- One part for five places in a robot arm. In four it grips a cable bundle, so that twist from the joints ends there. In the fifth it holds a battery.
- Each place is a flat seat with two M4 threads, 46 mm apart.
- The bundle lies in a slit rubber bush, 30.5 mm outside and 14 mm long, which must be squeezed to grip.
- The battery is 29 mm square and 52 mm long, weighs 75 g, and lies on 1.5 mm foam.
- M4 cap screws have 7 mm heads and are tightened from above.
- Some places are greasy; all are indoors.
- 7,500 a year.

Five places can share one strap if its inside suits both the bush and the battery. A room 29 mm wide and 30 high does. It squeezes the 30.5 mm bush by 1.5 mm across and 0.5 in height. The 29 mm battery leaves 1 mm for the 1.5 mm foam, which is pressed by 0.5.

The shape is a hat section, 14 mm wide like the bush, in 1.5 mm DC01. It is laser-cut and bent four times, with inside radii equal to the thickness so that the sheet does not crack. The feet reach 29 mm from the middle, 6 mm past the hole centres. Each 4.5 mm hole lies 7 mm from the upright wall, so the screw head clears the bend. Tumbling takes the sharp edges off before they meet rubber or cable, and zinc protects the steel.

CAD program (build123d, mm):

```python
"""Saddle."""

import math
from functools import cache
from build123d import *

CLEAR = {3: 3.4, 4: 4.5, 5: 5.5, 6: 6.6, 8: 9}
WAYS = {"+X": (1, 0, 0), "-X": (-1, 0, 0), "+Y": (0, 1, 0), "-Y": (0, -1, 0), "+Z": (0, 0, 1), "-Z": (0, 0, -1)}


def paired(*spots):
    return [(s, way * t) for s, t in spots for way in ((1, -1) if t else (1,))]


CLAMP_THICK, CLAMP_WIDE, CLAMP_ROOM, CLAMP_SCREWS = 1.5, 14, (29, 30), paired((0, 23))


def lay(axis, level):
    """The sketch plane across an axis; its two coordinates are the other axes in order."""
    return {"X": Plane.YZ.offset(level), "Y": Plane.XZ.offset(-level), "Z": Plane.XY.offset(level)}[axis[-1]]


def outline(points):
    """A polygon; a third number rounds that corner."""
    corners, edges = [Vector(p[0], p[1]) for p in points], []
    ends = []
    for k, (corner, point) in enumerate(zip(corners, points)):
        back, ahead = (corners[k - 1] - corner).normalized(), (corners[(k + 1) % len(corners)] - corner).normalized()
        r, half = point[2] if len(point) > 2 else 0, math.radians(back.get_angle(ahead)) / 2
        ends.append((corner + back * r / math.tan(half), corner + (back + ahead).normalized() * r * (1 / math.sin(half) - 1), corner + ahead * r / math.tan(half)) if r else (corner,))
    for here, there in zip(ends, ends[1:] + ends[:1]):
        if len(here) > 1:
            edges.append(Edge.make_three_point_arc(*here))
        edges.append(Edge.make_line(here[-1], there[0]))
    return Face(Wire(edges))


def prism(axis, sketch, start, end, mode=Mode.ADD):
    extrude(lay(axis, start) * sketch, end - start, dir=WAYS["+" + axis], mode=mode)


def holes(spots, d, start, end):
    with Locations(*[(u, v, start) for u, v in spots]):
        Cylinder(d / 2, end - start, align=(Align.CENTER, Align.CENTER, Align.MIN), mode=Mode.SUBTRACT)


CLAMP_FOOT = CLAMP_SCREWS[0][1] + 6


@cache
def make_saddle():
    """Squeezes the cable package in its bush, or the battery on its foam."""
    t, (half, high) = CLAMP_THICK, (CLAMP_ROOM[0] / 2, CLAMP_ROOM[1])
    inner, outer = [(CLAMP_FOOT, 0), (half, 0, 2 * t), (half, high, t)], [(half + t, high + t, 2 * t), (half + t, t, t), (CLAMP_FOOT, t)]
    flipped = lambda side: [(-u, *rest) for u, *rest in reversed(side)]
    with BuildPart() as saddle:
        prism("X", outline(inner + flipped(inner) + flipped(outer) + outer), -CLAMP_WIDE / 2, CLAMP_WIDE / 2)
        holes(CLAMP_SCREWS, CLEAR[4], -1, t + 1)
    return saddle.part


result = make_saddle()
```
